- Carries a drone's rotor bell and propeller in two bearings.
- Heights are from the lower bearing's lower face, upward. Two bearings of 15 mm bore, 5 mm wide, start at 0 and 12 mm, with a spacer between them. Inner rings are 17.9 mm across.
- The bearing housing ends at 17.4 mm.
- Bell: seats at 21 mm in a recess of 27.5 mm; 10 mm centre bore; four M3 screws on a 21 mm circle, reaching down to 18.1 mm.
- Propeller: on the bell from 26 mm up, 10.1 mm bore. Its four M3 screws, on a 20 mm circle turned 45° from the others, reach down to 20 mm.
- Below, a washer with a 12.4 mm spigot, 2 mm long, is held by an M4 x 10 screw. It must clamp the lower inner ring through a 0.2 mm shim.
- Thrust 90 N upward, tilting moment 8.3 N·m, 3,300 rpm.
- Damp air; 1,200 a year.

The bearings want a hard, round journal in damp air, so the shaft is 420 stainless: turned and drilled soft, hardened to 34 HRC, then journal, pilot and flange face are ground in one holding. That keeps the bell square to the bearings.

The journal is 15 mm. A 17.5 mm collar, 1 mm high, bears on the upper inner ring only and lifts the flange 0.6 mm clear of the housing. The flange is 27 mm across and 3 mm thick, about six turns of M3 thread. Pockets 1.5 mm deep leave the propeller screws' tips 0.5 mm free, so those screws clamp the propeller and not the shaft.

A pilot of 9.98 mm rises to 30 mm and centres bell and propeller alike. Its 7 mm bore saves mass. Bending at the upper bearing is 8.3 N·m / 316 mm³ = 26 MPa.

The lower end stands out 0.17 mm, less than the shim, so the washer clamps the ring and not the shaft. A 12.5 mm recess takes the washer's spigot.

CAD program (FreeCAD, mm):

```python
"""Motor shaft."""

import math
import FreeCAD as App
import Part
from FreeCAD import Vector

CLEAR = {2.5: 2.9, 3: 3.4, 4: 4.5}  # clearance holes by screw size
PILOT_D = 10
PROP_PCD = 20
BEARING_BORE = 15
BEARING_W = 5
BEARING_SPAN = 12
BEARING_TOP = BEARING_SPAN + BEARING_W
SHIM_T = 0.2
END_SEAT = (12.5, 2.4)
SHAFT_END = 0.03 - SHIM_T  # the shim is picked to stand 0.03 proud, so that the end washer clamps the inner rings
SHAFT_COLLAR_D, SHAFT_TOP, SHAFT_BORE, SHAFT_TAP, PILOT_PLAY = 17.5, 30, (7, 14), 10.5, 0.02
SHAFT_FLANGE_D, SHAFT_FLANGE_Z = 27, (18, 21)  # four screws clamp the bell to it: the joint stays shut to 30 N m, against 8 in fast flight
BELL_PCD = 21
TIP_RELIEF = 1.5


def sin(degrees):
    return math.sin(math.radians(degrees))


def cos(degrees):
    return math.cos(math.radians(degrees))


def polar(r, degrees):
    return r * cos(degrees), r * sin(degrees)


def ring_of(pcd):
    return [polar(pcd / 2, 45 + 90 * k) for k in range(4)]


def chamfered(points):
    """A contour of (r, z) or (r, z, chamfer) as plain corners."""
    out = []
    for k, p in enumerate(points):
        if len(p) == 2:
            out.append(p)
            continue
        for q in (points[k - 1], points[(k + 1) % len(points)]):
            way = Vector(q[0] - p[0], q[1] - p[1], 0).normalize() * p[2]
            out.append((p[0] + way.x, p[1] + way.y))
    return out


def half_section(points):
    corners = [Vector(r, 0, z) for r, z in chamfered(points)]
    return Part.Face(Part.makePolygon(corners + corners[:1]))


BELL_SEAT_Z = SHAFT_FLANGE_Z[1]
BELL_HOLES = [polar(BELL_PCD / 2, 90 * k) for k in range(4)]
JOURNAL_R, SEAT_R = BEARING_BORE / 2, (PILOT_D - PILOT_PLAY) / 2
SHAFT = [
    (END_SEAT[0] / 2, SHAFT_END), (JOURNAL_R, SHAFT_END, 0.3), (JOURNAL_R, BEARING_TOP), (SHAFT_COLLAR_D / 2, BEARING_TOP), (SHAFT_COLLAR_D / 2, SHAFT_FLANGE_Z[0]),
    (SHAFT_FLANGE_D / 2, SHAFT_FLANGE_Z[0], 0.3), (SHAFT_FLANGE_D / 2, BELL_SEAT_Z, 0.3), (SEAT_R, BELL_SEAT_Z), (SEAT_R, SHAFT_TOP, 0.5),
    (SHAFT_BORE[0] / 2, SHAFT_TOP), (SHAFT_BORE[0] / 2, SHAFT_BORE[1]), (1.65, SHAFT_BORE[1]), (1.65, SHAFT_TAP), (2, SHAFT_TAP), (2, END_SEAT[1]), (END_SEAT[0] / 2, END_SEAT[1]),
]

shaft = half_section(SHAFT).revolve(Vector(0, 0, 0), Vector(0, 0, 1), 360)
holes = [Part.makeCylinder(1.5, SHAFT_TOP, Vector(x, y, 0)) for x, y in BELL_HOLES]
holes += [Part.makeCylinder(CLEAR[3] / 2, TIP_RELIEF, Vector(x, y, BELL_SEAT_Z - TIP_RELIEF)) for x, y in ring_of(PROP_PCD)]

result = shaft.cut(holes)
Part.show(result)
```
